A robot's hollow forearm has a round window, 70 across along the X axis, through which a screwdriver reaches the joint behind. This piece closes it flush with the arm's skin. The skin is a smooth loft of ovals square to X, given as Y from, Y to, half width in Z: at X 240, −26, 111, 58; at 270, 10, 125, 57; at 302, 41, 131, 55. It runs into a round collar about X, whose end face slopes from radius 62 at X 243 to radius 10 at X 248. Two M4 threads enter that face along X at Y −42.7, Z ±17.2. Foam tape 1.5 thick seals the edge. Only hands press on it, indoors; 150 a year.

The face is a piece of a curved, slanting skin, different at every point. That is awkward to mill and, at 150 a year, not worth a mould. Sintered in PA12 it costs no tool and needs no draft, and painted it matches the arm.

The plug is 68 across in the 70 window. The 1 mm left all round squeezes the foam by a third. Its outside copies the loft and the collar's end. Behind the loft it is hollowed to a 3 mm wall, stiff enough for a hand.

There is no room for screws inside the window, so a tongue 48 wide lies on the collar's end face and reaches over both threads. It runs 15 mm in over the plug, and is solid with it. The weak spot is the window's edge, which the tongue crosses alone, and a hand's push on the cover still has to be tested. Its underside follows the slope, and its top is flat at X 251. That makes it about 6.5 thick at the two 4.5 mm holes, and gives the screw heads a square seat. M4 x 12 screws reach 5.5 mm into the threads. With two screws out the whole cover lifts off along X, the way the driver goes in.

The tongue's height comes from that push. 100 N on the middle of the cover bends the tongue at the window's edge with 3.5 N m. With its top at X 249 it would be only 3.4 thick there. That would make about 38 MPa, and sintered PA12 breaks at about 48. With its top at X 251 it is 5.4 thick, and the same push makes about 15 MPa.

The model, in FreeCAD:

```python
"""Forearm cover. Closes the window in the forearm's crank, and follows its skin."""

import math
import FreeCAD as App
import Part
from FreeCAD import Vector

CLEAR = {2.5: 2.9, 3: 3.4, 4: 4.5, 5: 5.5, 6: 6.6, 8: 9, 10: 11}  # ISO 273 medium
GAP = 1  # between two links
ELBOW_REACH = 170
FORE_ROWS = [(180, -52, 59, 55), (210, -45, 88, 58), (240, -26, 111, 58), (270, 10, 125, 57), (302, 41, 131, 55), (340, 62, 133, 52), (382, 74, 134, 49), (426, 81, 134, 47),
             (470, 86, 133, 45), (515, 88, 132, 44), (560, 89, 130, 42), (605, 90, 128, 40)]
FORE_WALL = 4.5
COLLAR = (65, 62)
COLLAR_END = 243
COLLAR_CROWN = 5
WINDOW_D, COVER_SCREW_R, COVER_SCREW_ANGLE = 70, 46, 22  # way for the driver to the J4 screws
COVER_RISE = 3  # the tongue's top over the collar's crown, so that it bears a hand's push at the window's edge
X_DIR = Vector(1, 0, 0)


def polar(radius, angle):
    return radius * math.cos(math.radians(angle)), radius * math.sin(math.radians(angle))


def circle_of(pcd, count, start=0):
    return [polar(pcd / 2, start + k * 360 / count) for k in range(count)]


def fore_beam(wall=0):
    sections = []
    for k, (x, inner, outer, half) in enumerate(FORE_ROWS):
        before, after = FORE_ROWS[max(k - 1, 0)], FORE_ROWS[min(k + 1, len(FORE_ROWS) - 1)]
        thick = [wall * math.hypot(1, (after[i] - before[i]) / (after[0] - before[0])) for i in (1, 2)]
        y0, y1 = inner + thick[0], outer - thick[1]
        oval = [Vector(x, (y0 + y1) / 2 + (y1 - y0) * c, 2 * (half - wall) * s) for c, s in circle_of(1, 16, 180)]
        curve = Part.BSplineCurve()
        curve.interpolate(Points=oval, PeriodicFlag=True, Parameters=[float(i) for i in range(17)])
        sections.append(Part.Wire([curve.toShape()]))
    return Part.makeLoft(sections, True, False, False, 8)


COVER_TOP = COLLAR_END + COLLAR_CROWN + COVER_RISE
COVER_SCREWS = [polar(COVER_SCREW_R, side * COVER_SCREW_ANGLE) for side in (-1, 1)]


def fore_collar():
    mouth = ELBOW_REACH + GAP
    body = Part.makeCone(COLLAR[0], COLLAR[1], COLLAR_END - mouth, Vector(mouth, 0, 0), X_DIR)
    crown = Part.makeCone(COLLAR[1], 10, COLLAR_CROWN, Vector(COLLAR_END, 0, 0), X_DIR)
    return body.fuse(crown)


collar = fore_collar()

# The plug in the window, with the forearm's skin
window = Part.makeCylinder(WINDOW_D / 2 - 1, WINDOW_D, Vector(COLLAR_END - 1, 0, 0), X_DIR)
cover = fore_beam().fuse(collar).common(window)
cover = cover.cut(fore_beam(FORE_WALL - 1.5))

# The tongue that lies on the collar
tongue_h = COLLAR_CROWN + COVER_RISE
tongue = Part.makeBox(tongue_h, 30, 48, Vector(COLLAR_END, -(COVER_SCREW_R - 12) - 15, -24))
corners = [e for e in tongue.Edges if e.BoundBox.XLength > tongue_h / 2]
tongue = tongue.makeFillet(6, corners)
opening = Part.makeCylinder((WINDOW_D - 4) / 2, 20, Vector(COVER_TOP - 20, 0, 0), X_DIR)
tongue = tongue.cut(collar.cut(opening))
cover = cover.fuse(tongue)

for across, up in COVER_SCREWS:
    cover = cover.cut(Part.makeCylinder(CLEAR[4] / 2, 10, Vector(COVER_TOP - 10, -across, -up), X_DIR))

# Join the faces that the seams of the skin and the collar divide
unify = Part.ShapeUpgrade.UnifySameDomain(cover)
unify.build()

result = unify.shape()
Part.show(result)
```
